Between a robot's axle and its 200 mm wheel sits this part, which passes on 5 N m of peak torque, 130 N of weight and 65 N of sideways scrub at the tread. Measure outward from the face of the axle's outer bearing, on whose inner ring it bears. A fixed boss round that bearing, with a 21 mm opening, ends at 2 mm. The axle is 12 mm in diameter and ends at 19.5 mm; its key, 4 mm wide, lies from 3 to 17 mm and stands 1.5 mm proud. The wheel's disc, with a 24 mm bore, seats at 17 mm and is held by three M5 screws on a 48 mm circle, which reach 9 mm inboard of that seat. A 16 mm cap, drawn up by a screw in the axle's end, clamps the stack. Two per robot, 200 a year.

The wheel runs only as true as this part's bore, spigot and wheel face, so they are turned in one chucking, from 6061 bar. The key presses with 5/0.006 = 833 N on 10 mm of straight flank, 1.5 mm high: 56 MPa, which the aluminium bears easily.

An 18 mm nose, 3 mm long, passes through the boss's opening to the bearing. The neck then widens to 26 mm, 1 mm clear of the boss. The flange is 62 mm across and 9 mm thick, which gives the wheel screws their full 9 mm of thread and leaves 4.5 mm of metal outside them. A 23.96 mm spigot, 3 mm long, centres the wheel. It ends at 20 mm, half a millimetre beyond the axle, so the cap clamps the hub and not the shaft. The keyway is broached right through.

The model, in CadQuery:

```python
"""Hub."""

import cadquery as cq

LEAD_IN = 0.3
BODY_HALF = 129
WHEEL_FACE = 178
WHEEL_PCD = 48
WHEEL_WEB = 7
BEARING_BORE = 12
BEARING_W = 6
SHOULDER_D = 18
MOTOR_PLATE_T = 8
CASE_ROOM = 11
CASE_AT = BODY_HALF + MOTOR_PLATE_T
HUB_AT = CASE_AT + CASE_ROOM + BEARING_W
HUB_NOSE, HUB_NECK, HUB_FLANGE, HUB_SPIGOT = 3, (26, 8), (62, WHEEL_FACE - WHEEL_WEB - HUB_AT), 3
HUB_L = HUB_FLANGE[1] + HUB_SPIGOT
SPIGOT_D = 23.96
KEY = 4
KEYWAY_TO = 7.8


def turned(profile):
    """Half section of a turned piece, in the plane of its axis."""
    points = [(0, profile[0][1]), *[(d / 2, z) for d, z in profile], (0, profile[-1][1])]
    return cq.Workplane("XZ").polyline(points).close()


def keyed_bore(d, key, to, length):
    keyway = cq.Workplane("XY").box(to, key, length, centered=(False, True, False))
    return cq.Workplane("XY").circle(d / 2).extrude(length).union(keyway)


def hub_profile():
    (neck, neck_to), (flange, flange_to) = HUB_NECK, HUB_FLANGE
    return [(SHOULDER_D, 0), (SHOULDER_D, HUB_NOSE), (neck, HUB_NOSE), (neck, neck_to), (flange - 1, neck_to), (flange, neck_to + 0.5), (flange, flange_to - 0.5), (flange - 1, flange_to),
            (SPIGOT_D, flange_to), (SPIGOT_D, HUB_L - 0.5), (SPIGOT_D - 1, HUB_L)]


lead_in = cq.Workplane(obj=cq.Solid.makeCone(BEARING_BORE / 2 + LEAD_IN, BEARING_BORE / 2, LEAD_IN))
wheel_holes = cq.Workplane("XY").polarArray(WHEEL_PCD / 2, 0, 360, 3).circle(2.5).extrude(HUB_L)

result = (
    turned(hub_profile())
    .revolve(360, (0, 0, 0), (0, 1, 0))
    .cut(keyed_bore(BEARING_BORE, KEY, KEYWAY_TO, HUB_L))
    .cut(lead_in)
    .cut(wheel_holes)
)
```
